We need the left side beam of a 95 kg spraying drone's frame. It joins the nose and tail castings and carries half the tank.

Datum: the beam's middle, x along it, z up. The castings' shoulders are at x = ±262. From each, spigots 25.5 wide and 55.8 high reach 48 mm into the beam. Each spigot is two upright tongues; the 15.4 mm gap between them, from 9 mm inward of the beam's middle to 6.4 mm outward, is for the leads and the fixing at x = 216. Leg brackets are screwed through the outer face into the spigots with M5 at x = ±223 and ±253, z = ±18. A clip takes M4 at x = ±16, z = ±20 on the same face, and a nameplate takes four 2.9 mm tapping screws at x = -93 ±46, z = ±13. On top, M4 fixings at x = -159, -145, 20 and 34 hold load cells; those at 128 and 216 hold a battery guide. An 8.5 mm power lead and a 5 mm lead run lengthwise inside.

Worst bending is 231 N m in the vertical plane at mid-length. It works outdoors, wet with fertiliser. 2,000 a year.

The spigots and the leads ask for a straight hollow section, so I saw it from box extrusion and drill it in a jig. 6063-T6 resists weather well, and powder coat keeps fertiliser off it.

A 30 x 60 box with 2 mm walls leaves 26 x 56 inside, which gives the spigots 0.5 mm of play sideways and 0.2 mm in height. Its section modulus is 5,220 mm³, so 231 N m makes 44 MPa. Even tripled at the edge of a hole that is 132 MPa, below the alloy's yield. The length is 524 mm, from shoulder to shoulder.

A 2 mm wall is too thin for a lasting M4 thread. The ten M4 places are therefore 6 mm holes for blind rivet nuts. The eight bracket holes are 5.5 mm clearance, because those screws bite in the spigots. The nameplate's four holes are 2.4 mm, for tapping screws. Every hole goes through one wall only, which leaves the inner face whole.

CAD program (build123d, mm):

```python
"""Left beam."""

import math
from collections import namedtuple
from functools import cache
from build123d import *

BEAM_W, BEAM_H, BEAM_WALL, BEAM_R, BEAM_END = 30, 60, 2, 2, 262
FRAME_LOW = 574
BEAM_TOP = FRAME_LOW + BEAM_H
BEAM_Z = FRAME_LOW + BEAM_H / 2
BRACKET_SCREWS = [(x, z) for x in (223, 253) for z in (586, 622)]
RIVET_NUT_D = 6
NAMEPLATE_X = -93
NAMEPLATE_SCREWS = (46, 13)
CELL_CUPS = (-183, 58)
CELL_SCREWS = (24, 38)
GUIDE_SCREWS = (128, 216)
CLIP_SCREWS = (16, 20)
PITCH = {3: 0.5, 4: 0.7, 5: 0.8, 6: 1}
Y = Vector(0, 1, 0)
Z = Vector(0, 0, 1)
CUT = Mode.SUBTRACT
Hole = namedtuple("Hole", "at along d depth thread reamed fine sunk", defaults=(0, False, 0, 0))  # thread: the tapped depth; fine: its pitch, if not coarse; sunk: a countersink's diameter


def four(x, y): return [(x, y), (-x, y), (-x, -y), (x, -y)]


def outline(points, r=0, inset=0, z=0):
    """A sketch through corners (x, y) or (x, y, radius), moved in by inset, with its corners rounded."""
    if sum(a[0] * b[1] - a[1] * b[0] for a, b in zip(points, points[1:] + points[:1])) < 0:
        points = points[::-1]
    corners, arcs = [Vector(p[0], p[1], z) for p in points], []
    for k, p in enumerate(corners):
        a, b = (p - corners[k - 1]).normalized(), (corners[(k + 1) % len(corners)] - p).normalized()
        turn = math.atan2(a.cross(b).Z, a.dot(b))
        p += Z.cross(a + b) * (inset / (1 + a.dot(b)))
        radius = points[k][2] if len(points[k]) > 2 else r
        radius = radius and max(radius - math.copysign(1, turn) * inset, 0.6)
        run = radius * abs(math.tan(turn / 2))
        arcs.append((p - a * run, p + (b - a).normalized() * (radius / math.cos(turn / 2) - radius), p + b * run))
    edges = []
    for arc, following in zip(arcs, arcs[1:] + arcs[:1]):
        if (arc[0] - arc[2]).length > 1e-6:
            edges.append(Edge.make_three_point_arc(*arc))
        if (arc[2] - following[0]).length > 1e-6:
            edges.append(Edge.make_line(arc[2], following[0]))
    return Face(Wire(edges))


def drilled(holes):
    """Cuts holes, each with its drill's point; a blind thread has a deeper core hole."""
    drills = []
    for h in holes:
        core = (h.d - PITCH[h.d]) / 2 if 0 < h.thread < h.depth else h.d / 2
        step = [(h.d / 2, h.thread), (core, h.thread)] if core < h.d / 2 else []
        mouth = [(h.sunk / 2 + 1, -1), (h.d / 2, (h.sunk - h.d) / 2)] if h.sunk else [(h.d / 2, -1)]
        profile = outline([(0, -1), *mouth, *step, (core, h.depth), (0, h.depth + 0.6 * core)])
        drills.append(Plane(h.at, z_dir=h.along) * Solid.revolve(Plane.XZ * profile, 360, Axis.Z))
    if drills:
        add(drills, mode=CUT)


def cell_screws():
    return [cup + math.copysign(s, -cup) for cup in CELL_CUPS for s in CELL_SCREWS]


def beam_holes(side):
    """x runs toward the tail. The beam's middle is at y = 0, z = 604, and its outer face looks toward side (-1 is -y)."""
    face, inward = side * BEAM_W / 2, -side * Y
    holes = [Hole((s * x, face, z), inward, 5.5, 3) for x, z in BRACKET_SCREWS for s in (-1, 1)]
    holes += [Hole((x, face, BEAM_Z + z), inward, RIVET_NUT_D, 3) for x, z in four(*CLIP_SCREWS)]
    holes += [Hole((NAMEPLATE_X + x, face, BEAM_Z + z), inward, 2.4, 3) for x, z in four(*NAMEPLATE_SCREWS)]
    return holes + [Hole((x, 0, BEAM_TOP), -Z, RIVET_NUT_D, 3) for x in (*cell_screws(), *GUIDE_SCREWS)]


@cache
def make_side_beam(side):
    with BuildPart() as beam:
        with BuildSketch(Plane.YZ):
            with Locations((0, BEAM_Z)):
                RectangleRounded(BEAM_W, BEAM_H, BEAM_R)
                Rectangle(BEAM_W - 2 * BEAM_WALL, BEAM_H - 2 * BEAM_WALL, mode=CUT)
        extrude(amount=BEAM_END, both=True)
        drilled(beam_holes(side))
    return beam.part


result = make_side_beam(-1)
```
